- Carries a handwheel and turns the input of a small gearbox.
- Datum: the mouth of the gearbox's hollow shaft; outward is positive.
- Hollow shaft: 12 mm bore, 21 mm deep, keyway 4 mm wide.
- One 17 mm bronze bush, from 33 to 55, in a block with a 23 mm bore from 30 to 58.
- A sheet cover at 67 to 68, with a 24 mm hole.
- Handwheel hub: 14 mm bore, 5 mm keyway, from 86 to 116.
- Hand force: 100 N, 61 mm off the axis and 81 mm beyond the hub's inner face.
- The shaft must not wander endwise. The gearbox's hollow shaft can take a light push from the hand.
- Turned by hand only; 200 a year.

A stepped shaft of C45 does it, turned from both ends and blackened. Speeds and loads are low, so I don't harden it.

The inner end is a 12 mm stub, 20 mm long, with a 4 mm key. Next comes a 20 mm collar, from 0.3 to 32.5. It stands between the gearbox's mouth and the bush with under 1 mm of play in all, so the shaft needs no retaining ring. The collar also passes into the block's 23 mm bore to reach the bush.

From there a 17 mm journal runs through the bush and the cover's hole to the shoulder at 86, against which the hub sits. The wheel's seat is 14 mm with a 5 mm key. An M12 thread, 15 mm long, takes washer and nut.

At the hub's shoulder 100 N x 81 mm = 8.1 N m gives 30 MPa on 14 mm. The keyway raises that, but C45 has plenty in hand.

The part in CadQuery (millimetres):

```python
"""Handwheel shaft, along Z with outward as +Z. The datum, the mouth of the gearbox's hollow shaft, lies at z = 133.

Its collar keeps it between the gearbox (here the reducer) and the bush.
z = 0 is the middle of the worm that the gearbox drives, in line with this shaft.
"""

from math import radians, tan
import cadquery as cq

journal_d = 17
shaft_d = 22
thrust_t = 9
shoulders = (-36, 44)  # z of the two shoulders on the worm that the gearbox drives
block_l = 28
blocks_at = (shoulders[0] - thrust_t - block_l / 2, shoulders[1] + 1 + block_l / 2, 177)  # the first takes the thrust both ways, the second carries the reducer, the third the handwheel's shaft
reducer_l = 60
reducer_bore = 12
reducer_deep = 20
reducer_at = blocks_at[1] + block_l / 2
wheel_seat_d, wheel_seat, wheel_hub_l, wheel_thread_l = 14, 219, 30, 15
keys = {"handwheel": (5, 5, 22, 3), "reducer": (4, 4, 16, 2.5)}  # DIN 6885: width, height, length, depth in the shaft


def stepped(start, *steps, edge=0.5):
    """The (radius, z) line of a shaft or bore from z = start through steps of (diameter, end); outer corners are chamfered."""
    line = []
    for k, (d, end) in enumerate(steps):
        r, before, after = d / 2, steps[k - 1][0] / 2 if k else 0, steps[k + 1][0] / 2 if k + 1 < len(steps) else 0
        line += [(r - c, start), (r, start + c)] if (c := min(edge, r - before)) > 0.15 else [(r, start)]
        line += [(r, end - c), (r - c, end)] if (c := min(edge, r - after)) > 0.15 else [(r, end)]
        start = end
    return [p for k, p in enumerate(line) if not k or p != line[k - 1]]


centre_d = 4  # lathe centres, 60 degrees
centre_depth = centre_d / 2 / tan(radians(30))


def keyway(key, d, mid):
    """The cutter of a key seat on the +X side of a shaft along Z, from its floor outward."""
    w, _, length, depth = keys[key]
    return cq.Workplane("YZ").workplane(offset=d / 2 - depth).center(0, mid).slot2D(length, w, 90).extrude(d)


worm_bush_l = block_l - 6
relief_d = 9.5
relief_l = 4
shaft_stub = reducer_at + reducer_l + 0.3  # the shoulder of the end that stands in the reducer
reducer_key = shaft_stub - reducer_deep / 2
wheel_nut, collar_end, handwheel_key = wheel_seat + wheel_hub_l, blocks_at[2] - worm_bush_l / 2 - 0.5, wheel_seat + 13
handwheel_shaft_line = stepped(shaft_stub - reducer_deep, (reducer_bore - 0.02, shaft_stub), (shaft_d - 2, collar_end), (journal_d, wheel_seat),
                               (wheel_seat_d - 0.02, wheel_nut - relief_l), (relief_d, wheel_nut), (12, wheel_nut + wheel_thread_l))
start, end = handwheel_shaft_line[0][1], handwheel_shaft_line[-1][1]

result = (
    cq.Workplane("XZ")
    .polyline([*handwheel_shaft_line, (centre_d / 2, end), (0, end - centre_depth), (0, start)])
    .close()
    .revolve(360, (0, 0, 0), (0, 1, 0))
    .cut(keyway("reducer", reducer_bore, reducer_key))
    .cut(keyway("handwheel", wheel_seat_d, handwheel_key))
)
```
